The main bearings of a robot joint are preloaded by squeezing their inner rings together. This ring fills the gap between the upper inner ring and the lip that presses on it, and its thickness sets the preload.

Take the bearing's upper face as zero. That face is flat from 362 to 391 mm diameter. The lip is 380 mm across and stands nominally 4.5 mm above; the true gap differs from unit to unit with the bearings' widths. A 360.04 mm spigot passes through the middle. 

The axial load reaches about 130 kN, heavier on one side when the robot leans. All three pieces turn together, in grease. One goes into each joint, 400 a year.

Thickness is the one size that matters, and it is settled only once the bearings are measured. A flat ring suits this: laser-cut from C45 plate, then ground on both faces to the size that unit needs, nominally 4.5 mm.

The bore is 360.8 mm, 0.38 mm clear of the spigot all round, so the ring drops on and never takes over the centring. The outside is 386 mm. It covers the whole lip and stays on the bearing's flat face.

Under the lip, the shared area is π/4 × (380² − 362²) = 10,500 mm². At 130 kN the mean pressure is 12 MPa, so plain unhardened steel is enough even with the load to one side. All four edges have 0.3 mm chamfers, which keep burrs off the clamped faces.

CAD program (CadQuery, mm):

```python
"""Preload spacer."""

import cadquery as cq

EDGE = 0.3  # chamfer that only takes the sharpness off an edge
MAIN_BORE = 360
SPACER_D, SPACER_T = 386, 4.5  # ground to set the main bearings' preload
SPACER_PLAY = 0.8

result = (
    cq.Workplane("XY")
    .circle(SPACER_D / 2)
    .circle((MAIN_BORE + SPACER_PLAY) / 2)
    .extrude(SPACER_T)
    .edges("%CIRCLE")
    .chamfer(EDGE)
)
```
